A 40 mm square servo turns a knife socket by a 9 mm toothed belt; this part holds the servo, shaft down, above the socket's block. Measure from the motor's axis and the block's top. The socket's axis lies 55.2 mm ahead, with a 66 mm collar round it, and at the top of the stroke a fixed mount stands 22 mm behind. A screw head 17 mm up stands 3 mm out of the collar and turns with it. The foot of the sensor that sees it is 3 mm high and comes to 20.8 mm ahead, before one leg. The block has four M5 threads at ±28 mm across and ±12 mm along.

The motor's pulley reaches 21 mm up. The belt runs between 3.5 and 12.5 mm and is 37 mm wide where it is 20 mm ahead. The motor has a 30 mm pilot and two M4 screws on a 46 mm circle, at 45 degrees. A post with an M5 stud stands 28 mm to one side, on the motor's line. The motor's plugs face away from the post, which puts one of its screws ahead on the plugs' side and the other behind on the post's side.

The belt pulls with up to 125 N and must be tensioned by hand. Make 400 a year.

The motor must stand over its own pulley while the belt leaves sideways, so the part is a bridge: two 12 mm legs and a 6 mm top, milled from one 68 x 40 x 29 mm block of 6061. One piece keeps the motor square to the socket.

The passage is 44 mm wide, which leaves about 3.5 mm on each side of the belt. Its roof is at 23 mm, 2 mm above the pulley. The 40 mm depth stays 2 mm off the mount behind and 2.2 mm off the collar ahead. The collar's screw head turns through the passage, about 3 mm under its roof, and the sensor's foot is 0.8 mm from one leg.

For the belt's tension, the four M5 screws pass through 6.6 mm holes, so the whole stand slides 0.8 mm each way before it is clamped, and still clears the mount by 1.2 mm. Right forward it just meets the sensor's foot, but the belt is tightened rearward. Each screw has an M5 washer, 10 mm wide and 1 mm thick, under its head. With the stand slid right over, a bare 8.5 mm head would overlap the alloy by only 0.15 mm on one side; the washer, centred on its screw, overlaps it by 0.9 mm there. Through washer and stand, an M5 x 40 screw still enters the block by 10 mm. A 30.2 mm hole centres the motor's pilot, and the top is tapped M4 for its screws. One leg has an M5 thread for the post.

CAD program (CadQuery, mm):

```python
"""Motor stand. The socket lies ahead, toward -Y."""

import cadquery as cq

CLEAR = {3: 3.4, 4: 4.5, 5: 5.5, 6: 6.6, 8: 9, 10: 11}
SERVO_C = dict(side=40, flange=5, pilot=30, circle=46, screw=4, shaft=8, out=25, case=78, cap=26)
BELT_SPAN = 55.2
STAND_X, STAND_H, STAND_TOP, STAND_SCREWS, BELT_WAY = 34, 29, 6, (56, 24), 44
STAY_AT = (-STAND_SCREWS[0] / 2, BELT_SPAN)

belt_way = cq.Workplane("XY").box(
    BELT_WAY, 2 * STAND_X, STAND_H - STAND_TOP, centered=(True, True, False)
)

stand = (
    cq.Workplane("XY")
    .box(2 * STAND_X, SERVO_C["side"], STAND_H, centered=(True, True, False))
    .edges("|Z")
    .fillet(2)
    .cut(belt_way)
    .faces(">Z")
    .workplane(origin=(0, 0, 0))
    .hole(SERVO_C["pilot"] + 0.2)
    .polarArray(SERVO_C["circle"] / 2, -45, 360, 2)
    .hole(4)
    .rarray(*STAND_SCREWS, 2, 2)
    .hole(CLEAR[6])  # wide for M5: the stand slides to tension the belt, and a washer goes under each head
    .pushPoints([(STAY_AT[0], 0)])
    .hole(5)
)

result = stand
```
